Outer half of a toy car's nose, the link on which the deck swings round the chassis. Datum: the joint face with its other half, X up from the lower hinge axis, Y from the centre.

- Lower hinge, X 0: chassis stubs, 2.8 mm thick, from Y ±5.55 to ±8.0. Between them, 3.8 mm collars and a 10.5 mm wide neck swing through 230°. Stops on the neck, at Y ±4.4, end the travel: 2.85 mm above its mid-plane, 6.6 to 8.8 mm from the axis.
- Upper hinge, X 12.4: a 1.5 × 16 mm steel pin, held by the deck across a 10.0 mm notch. The deck's edge folds over by 130°.
- Other half: 1.8 mm sockets, 1.4 mm deep, at X 5.4, Y ±9.15.

It must survive a 70 N pull and a 0.45 N m twist. Tools open in a straight line only. Yearly need: 200,000.

Both hinge axes lie in the joint face, so each seat is a half-round groove that a straight-opening mould can form. That suits injection-moulded ABS, which is tough and bonds to the other half with solvent.

An opening 11.5 mm wide, styled as the grille, lets the neck through and clears the collars by 0.2 mm a side. Its upper edge lands on the neck's stops. The cheeks beside it hold the stubs in 3.0 mm seats. Twist and pull both pass here, so the cheeks' feet reach 0.7 mm lower beside the opening to close round the stubs.

At the top, a 9.6 mm tongue enters the deck's notch and holds the pin in a 1.6 mm seat. The shoulders beside it stop 1.8 mm short of the pin's axis and are hollowed, so the deck's edge can fold over them.

Pegs of 1.6 × 1.2 mm locate the halves. Elsewhere the walls are about 1.5 mm.

The part in CadQuery (millimetres):

```python
"""Red nose."""

import math
import cadquery as cq

WHEEL_D = 10.5
AXLE_Z = WHEEL_D / 2
DECK_Z = 16.5  # the deck's joint face, with four hinge axes in it
BAR_X = -37.2
NOSE_X = -32
LINK = math.hypot(NOSE_X - BAR_X, DECK_Z - AXLE_Z)
PIN_SEAT = 1.6
END_PLAY, LEAD_IN = 0.2, 0.3
PEG_D = 1.6
PEG_L = 1.2
WALL = 1.5
EDGE_R, SEAM_W, SEAM_DEPTH = 0.3, 0.35, 0.2
TALL = 12  # blanks and cutters clear every skin
HALF = 12.4
TONGUE = 9.6
RECESS = 0.3
RED_NOSE = (
    (-2.3, 10.8, 1.0, 1.5, 1.7, 1.7),
    (-1.4, 11.6, 1.8, 2.4, 2.7, 2.8),
    (1.0, 12.2, 2.5, 3.4, 3.8, 3.9),
    (4.0, HALF, 2.9, 4.5, 5.3, 5.5),
    (6.6, HALF, 3.0, 5.1, 6.2, 6.7),
    (8.8, HALF, 2.5, 4.3, 5.1, 5.4),
    (11.2, HALF, 1.5, 2.6, 3.0, 3.0),
    (13.3, HALF, 1.0, 1.5, 1.8, 1.8),
    (14.4, HALF, 0.5, 0.7, 0.8, 0.8),
)
GRILLE_W, GRILLE_FLARE = 11.5, 5
CHIN = 0.7  # the cheeks' feet reach so much lower beside the grille, where they close round the chassis's stubs
GRILLE = ((-4, GRILLE_W / 2), (5.4, GRILLE_W / 2), (5.4, 3.6), (6, 2.6))
SHOULDER = LINK - 1.8  # the gap to the bonnet lets the nose fold over it
HOLLOW, HOLLOW_H, HOLLOW_RUN = 3, 2.2, 0.09  # the shoulders are hollowed to swing round the bonnet's edge
NOSE_ROOM = ((7.4, 7.4), (2.5, 7.4), (2.5, 10.9), (8.5, 10.9), (8.5, 3.6), (9.4, 3.6))
NOSE_PEGS = ((5.4, 9.15), (5.4, -9.15))
HEADLAMP = ((7.5, 5.7), (9.2, 7.9), (10.2, 11.3), (8.7, 11.6), (7.1, 10.9), (6.9, 9.7), (7.6, 8.5), (7.4, 7.2))
LAMP_CREASE = ((6.9, 6.2), (6.75, 7.3), (6.85, 8.4))
FOG_RECESS = ((-0.8, 7.5), (5, 7.7), (5.8, 11.3), (-0.1, 10.9))
FOG_AT, FOG_D, LAMP_H = (1.9, 9.6), 1.8, 0.35
BADGE_X, BADGE_D, BADGE_LINE = 9, 1.5, ((12.2, -1.6), (10.6, -1.5), (8.6, -1.2), (7.7, 0), (8.6, 1.2), (10.6, 1.5), (12.2, 1.6))
STUB_D, STUB_Y = 2.8, 8  # short and thick, to bear a twist of 0.45 N m on the open body


def spline(poles):
    """The uniform cubic B-spline of some control points, drawn through its knots."""
    p = poles
    knots = [
        p[0],
        (p[1] * 3 + p[2] * 7 + p[3] * 2) / 12,
        *((a + b * 4 + c) / 6 for a, b, c in zip(p[2:], p[3:], p[4:-2])),
        (p[-4] * 2 + p[-3] * 7 + p[-2] * 3) / 12,
        p[-1],
    ]
    tangents = [(p[1] - p[0]) * 3, (p[-1] - p[-2]) * 3]
    return cq.Edge.makeSpline(knots, tangents=tangents, parameters=[float(k) for k in range(len(knots))], scale=False)


def skirted(line, way):
    """A line of control points with both ends turned down through the joint face, with draft."""
    def turned_down(p, out):
        foot = cq.Vector(p.x, p.y, min(p.z, 0))
        return [p - out * (max(p.z, 0) * math.tan(math.radians(3))), foot - cq.Vector(0, 0, 0.6), foot - cq.Vector(0, 0, 2.6) + out * 0.2]
    return turned_down(line[0], way * -1)[::-1] + line[1:-1] + turned_down(line[-1], way)


def skin(net, wall=0, narrow=1):
    """A smooth loft over the joint face, steered by a net of points. With wall and narrow: the ceiling of the room inside it."""
    rows = [skirted([cq.Vector(x, y * narrow, z - wall) for x, y, z in row], cq.Vector(0, 1, 0)) for row in net]
    rails = [skirted(list(rail), cq.Vector(1, 0, 0)) for rail in zip(*rows)]
    for _ in range(2):
        rails = [[r[0], *(p for a, b, c in zip(r, r[1:], r[2:]) for p in ((a + b) / 2, (a + b * 6 + c) / 8)), (r[-2] + r[-1]) / 2, r[-1]] for r in rails]
    sections = [cq.Wire.assembleEdges([spline(list(row))]) for row in zip(*rails)]
    return max(cq.Solid.makeLoft(sections).Faces(), key=lambda f: f.Area())


def parted(blanks, surface, lift=0):
    """What of some tall blanks lies under a surface, and what lies over it."""
    solids = [s for blank in blanks for s in blank.Solids()]
    parts = cq.Compound.makeCompound(solids).split(surface.moved(cq.Location((0, 0, lift)))).Solids()
    tall = [max(v.Z for v in s.Vertices()) > TALL - 0.1 for s in parts]
    return [s for s, t in zip(parts, tall) if not t], [s for s, t in zip(parts, tall) if t]


def rounded(solid, radius):
    """Rounds the edges where cuts break into the sculpted face."""
    face = max((f for f in solid.Faces() if f.geomType() == "BSPLINE"), key=lambda f: f.Area())
    return solid.fillet(radius, [edge for edge in face.Edges() if edge.positionAt(0.5).z > 0.01])


def sculpted(surface, cuts):
    """The body between the joint face and a surface, less its cut-outs."""
    blank = cq.Solid.makeBox(120, 80, TALL, cq.Vector(-60, -40, 0)).cut(*cuts)
    return rounded(parted([blank], surface)[0][0], EDGE_R)


def across(half):
    return [(x, -y, z) for x, y, z in half[:-1]] + half[::-1]


def end_net(rows):
    return [across([(x, half, edge), (x, half - 1, (edge + cheek) / 2 + 0.1), (x, 0.76 * half, cheek), (x, 0.48 * half, inner), (x, 0.24 * half, crown), (x, 0, crown)])
            for x, half, edge, cheek, inner, crown in rows]


def nose_net(rows):
    """The nose's surface; its foot bows down from the outer corners."""
    foot, *rest = end_net(rows)
    half = rows[0][1]
    return [[(x - CHIN * (1 - (y / half) ** 6), y, z) for x, y, z in foot], *rest]


def polygon(points, radius=0):
    face = cq.Face.makeFromWires(cq.Wire.makePolygon([cq.Vector(*p) for p in points], close=True))
    return face.fillet2D(radius, face.Vertices()) if radius else face


def arcs(points, radius):
    """A closed outline of arcs: corner, point on the arc, corner, and so on."""
    ring = [cq.Vector(*p) for p in (*points, points[0])]
    edges = [cq.Edge.makeThreePointArc(*ring[k:k + 3]) for k in range(0, len(points), 2)]
    face = cq.Face.makeFromWires(cq.Wire.assembleEdges(edges))
    return face.fillet2D(radius, face.Vertices())


def flipped(points):
    return [(x, -y) for x, y in reversed(points)]


def pair(solid):
    return [solid, solid.mirror("XZ")]


def seam(points):
    """A narrow strip with round ends along a curve through the points."""
    line, steps = cq.Edge.makeSpline([cq.Vector(*p) for p in points]), 3 * len(points)
    left, right = (
        [line.positionAt(k / steps) + line.tangentAt(k / steps).cross(cq.Vector(0, 0, way * SEAM_W / 2)) for k in range(steps + 1)]
        for way in (1, -1)
    )
    start, end = (
        cq.Edge.makeThreePointArc(left[k], line.positionAt(t) + line.tangentAt(t) * (way * SEAM_W / 2), right[k])
        for k, t, way in ((0, 0, -1), (-1, 1, 1))
    )
    return cq.Face.makeFromWires(cq.Wire.assembleEdges([cq.Edge.makeSpline(left), end, cq.Edge.makeSpline(right), start]))


def prism(face, high=TALL, angle=0, low=-1):
    """An outline drawn out along Z; on its way up it narrows by the angle."""
    return cq.Solid.extrudeLinear(face.moved(cq.Location((0, 0, low))), cq.Vector(0, 0, high - low), angle)


def sunk(surface, prisms, depth):
    """What recesses of even depth take from a sculpted body."""
    return cq.Workplane().newObject(parted(prisms, surface, -depth)[1])


def raised(surface, prisms, height):
    """Round-edged pads that stand evenly proud of a sculpted body."""
    return cq.Workplane().newObject([rounded(pad, 0.75 * height) for pad in parted(prisms, surface, height)[0]])


def room(ceiling, half_plan, posts):
    """The hollow of a shell, open to the joint face, with posts left standing in it."""
    walls = prism(polygon([*half_plan, *flipped(half_plan)], 0.4), angle=1, low=0)
    return cq.Workplane().newObject(parted([walls.cut(*posts)], ceiling)[0])


def post(x, y, diameter):
    return cq.Solid.makeCylinder(diameter / 2, 14, cq.Vector(x, y, -1))


def pegs(places, length=PEG_L):
    """Pegs that reach below the joint face, with a lead-in."""
    return (
        cq.Workplane("XY", origin=(0, 0, -length))
        .pushPoints(places)
        .circle(PEG_D / 2)
        .extrude(length)
        .faces("<Z")
        .edges()
        .chamfer(LEAD_IN)
    )


def seat(x, diameter, length):
    """Room for a pin across the joint face."""
    return cq.Workplane(cq.Plane((x, -length / 2, 0), (0, 0, -1), (0, 1, 0))).circle(diameter / 2).extrude(length)


def shoulder_hollows():
    section = [(LINK - HOLLOW, 0), (SHOULDER, HOLLOW_H), (LINK, HOLLOW_H), (LINK + 1, 0)]
    face = polygon([(x, TONGUE / 2, z) for x, z in section])
    return cq.Workplane().newObject(pair(cq.Solid.extrudeLinear(face, cq.Vector(HOLLOW_RUN, 1, 0) * 9)))


outside = skin(nose_net(RED_NOSE))
ceiling = skin(nose_net(RED_NOSE), WALL, 0.95)

# the grille opening that the chassis swings through, and the gaps beside the tongue
grille = prism(polygon([*GRILLE, *flipped(GRILLE)], 0.9), 7, -GRILLE_FLARE, low=0)
shoulder = prism(polygon([(SHOULDER, TONGUE / 2), (LINK + 4, TONGUE / 2), (LINK + 4, HALF + 1), (SHOULDER, HALF + 1)]))

headlamp = prism(arcs(HEADLAMP, 0.3), low=0)
badge = cq.Solid.makeCylinder(BADGE_D / 2, TALL, cq.Vector(BADGE_X, 0, 0))
fog = prism(polygon(FOG_RECESS, 0.4)).cut(post(*FOG_AT, FOG_D))

nose = (
    cq.Workplane(obj=sculpted(outside, [grille, *pair(shoulder)]))
    .union(raised(outside, [*pair(headlamp), badge], LAMP_H))
    .cut(shoulder_hollows())
    .cut(room(ceiling, NOSE_ROOM, [post(x, y, PEG_D) for x, y in NOSE_PEGS]))
    .cut(seat(0, STUB_D + END_PLAY, 2 * (STUB_Y + 0.3)))
    .cut(seat(LINK, PIN_SEAT, TONGUE + 1))
    .cut(sunk(outside, pair(fog), RECESS))
    .cut(sunk(outside, [prism(seam(BADGE_LINE)), *pair(prism(seam(LAMP_CREASE)))], SEAM_DEPTH))
    .union(pegs(NOSE_PEGS))
)

result = nose
```
